A drone hangs its 30 kg payload from four M5 threads, and this part provides one of them, so 400 a year are needed. It bolts up against a flat belly plate by two M4 screws 47 mm apart, with the M5 thread midway between them; the payload's flat top lies against its lower face, so no screw head may stand out there, and a lamp elsewhere under the belly hangs 7.2 mm below the plate and must not touch the payload. A 2.5 g landing loads each thread with 184 N, outdoors and in wet weather, and payloads are changed often.

The lamp sets the thickness: 8 mm holds the payload 0.8 mm clear of it. That also gives the M5 thread 8 mm of length, 1.6 diameters, which suits frequent changes.

Strength follows easily. As a beam on its two screws it bends with 184 × 47 / 4 = 2.2 N·m, and the section through the M5 hole, 9 × 8 mm, sees 23 MPa. So 6061-T6 is ample, and 14 mm of width is enough to surround the countersinks.

The blank is a round-ended bar, 61 × 14 mm, laser-cut from plate. A jig then guides the drilling, the M5 tap and two 90° countersinks of Ø9, which set the M4 heads flush with the lower face. It is tumbled and anodised against weather.

The model, in FreeCAD:

```python
"""Bearer. Bolted up against the belly plate, it takes one M5 of the payload; its free lower face lies at z = 0."""

import FreeCAD as App
import Part
from FreeCAD import Vector

PORT_Y = 23.5
BEARER_W, BEARER_T = 14, 8  # four M5 on 150 x 260 take the cargo box or gimbal, between the legs and below all else
CLEAR = {3: 3.4, 4: 4.5, 5: 5.5}
SUNK_D = 9


def openings(holes):
    """Round holes, each a place and a diameter."""
    return [Part.makeCylinder(d / 2, BEARER_T, Vector(x, y, 0)) for (x, y), d in holes]


r = BEARER_W / 2
outline = Part.Wire([
    Part.LineSegment(Vector(r, -PORT_Y, 0), Vector(r, PORT_Y, 0)).toShape(),
    Part.Arc(Vector(r, PORT_Y, 0), Vector(0, PORT_Y + r, 0), Vector(-r, PORT_Y, 0)).toShape(),
    Part.LineSegment(Vector(-r, PORT_Y, 0), Vector(-r, -PORT_Y, 0)).toShape(),
    Part.Arc(Vector(-r, -PORT_Y, 0), Vector(0, -PORT_Y - r, 0), Vector(r, -PORT_Y, 0)).toShape(),
])
part = Part.Face(outline).extrude(Vector(0, 0, BEARER_T))
part = part.cut(openings([((0, 0), 5), ((0, PORT_Y), CLEAR[4]), ((0, -PORT_Y), CLEAR[4])]))
for y in (-PORT_Y, PORT_Y):
    part = part.cut(Part.makeCone(SUNK_D / 2, 0, SUNK_D / 2, Vector(0, y, 0)))

result = part
Part.show(result)
```
